Design the screw closure for the filler of a flat laboratory carboy. Taking the neck's rim as zero, the neck has a 63 mm thread of 4.23 mm pitch reaching 12.5 mm down, and inside it a 20° conical seat that narrows from 56.2 mm across at 3.5 mm down to 54 mm at 6.5 mm down. The tank's top is 14 mm down. In a stack the next tank leaves a ceiling 10 mm above the rim and a wall 39.5 mm from the axis, and the closure must still turn there by one full turn to let air in. The carboy is carried on edge, which puts about 0.2 m of liquid on the seal. Hands may be wet, and tighten it with up to 3 N m. It meets water, 70% ethanol and dilute bleach at 4 to 70 °C. Make 20,000 a year.

PP withstands the liquids and makes a springy seal, so the cap needs no separate gasket. A lip 0.9 mm thick and 5.8 mm long hangs from the ceiling. It is moulded 0.25 mm larger in radius than the seat where it lands, so the seat bends it in. Liquid inside the lip presses it outward onto the seat. The ceiling stays 0.4 mm above the rim, so that nothing else lands before the lip.

The top stands 3.2 mm above the rim and 7.4 mm after one turn, under the 10 mm ceiling. The skirt is 13.2 mm long and ends 1.2 mm above the tank.

For wet hands the cap is 71 mm across with 120 fine ribs; 3 N m then takes about 42 N on each side. It is injection-moulded on an unscrewing core, and the ribs run along the pull.

The model, in CadQuery:

```python
"""Cap. Origin at the middle of its ceiling."""

from math import cos, hypot, radians, sin, tan
import cadquery as cq

NECK_D = 63
NECK_BORE = 54
NECK_SEAT = (3.5, 6.5)
SEAT_ANGLE = 20
CAP_D, CAP_TOP, CAP_SKIRT, CAP_RIBS, RIB = 71, 2.8, 13.2, 120, 0.5
CAP_RING_R = 26.5
LIP_L, LIP_WALL, LIP_PRESS = 5.5, 0.9, 0.25  # seal ring, and how far the seat bends it in
CAP_GAP = 0.4  # the ceiling's height over the rim: spare travel for scatter and creep


def rounded(corners):
    points = [c[:2] for c in corners]
    outline = cq.Sketch().polygon(points + points[:1])
    for x, y, *radius in corners:
        if radius:
            outline = outline.reset().vertices(cq.selectors.NearestToPointSelector((x, y, 0))).fillet(radius[0])
    return outline.reset()


def turned(corners):
    """A solid of revolution about Z, from corners (radius, height) or (radius, height, fillet)."""
    return cq.Workplane("XZ").placeSketch(rounded(corners)).revolve(360, (0, 0, 0), (0, 1, 0))


def seat_radius(depth):
    return NECK_BORE / 2 + (NECK_SEAT[1] - depth) * tan(radians(SEAT_ANGLE))


r, neck, band, lip = CAP_D / 2, NECK_D / 2, 2 - CAP_SKIRT, seat_radius(LIP_L - CAP_GAP) + LIP_PRESS
cap = turned([(0, 0), (neck, 0, 1), (neck, -CAP_SKIRT), (r + 0.2, -CAP_SKIRT), (r + 0.1, band), (r - RIB, band),
              (r - RIB - 0.2, CAP_TOP, 1), (CAP_RING_R, CAP_TOP), (CAP_RING_R - 1, CAP_TOP - 0.3), (2, CAP_TOP - 0.3), (1.2, CAP_TOP - 0.7), (0, CAP_TOP - 0.7)])
# Seal ring: a thin lip, which the neck's seat bends in before anything else lands
cap = cap.union(turned([(lip + 1, 1), (lip + 1, 0), (lip + 0.06, 0, 0.5), (lip, -LIP_L), (lip - 0.3, -LIP_L - 0.3),
                        (lip - LIP_WALL, -LIP_L - 0.3), (lip - LIP_WALL - 0.06, 0, 0.5), (lip - 2, 0), (lip - 2, 1)]))

# Grip ribs
rib_h = CAP_TOP - 1.2 - band
rib_points = []
for k in range(2 * CAP_RIBS):
    radius, angle = r - k % 2 * RIB / 2, radians(180 * k / CAP_RIBS)
    rib_points.append((radius * cos(angle), radius * sin(angle)))

# All flanks lie equally far from the axis, so their 0.8 degree draft scales the outline evenly
(x0, y0), (x1, y1) = rib_points[:2]
flank = (x0 * y1 - x1 * y0) / hypot(x1 - x0, y1 - y0)
scale = 1 - rib_h * tan(radians(0.8)) / flank

ribs = (
    cq.Workplane("XY", origin=(0, 0, band))
    .polyline(rib_points).close()
    .workplane(offset=rib_h)
    .polyline([(x * scale, y * scale) for x, y in rib_points]).close()
    .loft()
    .cut(cq.Workplane("XY", origin=(0, 0, band)).circle(neck + 1).extrude(rib_h))
)

result = cap.union(ribs)
```
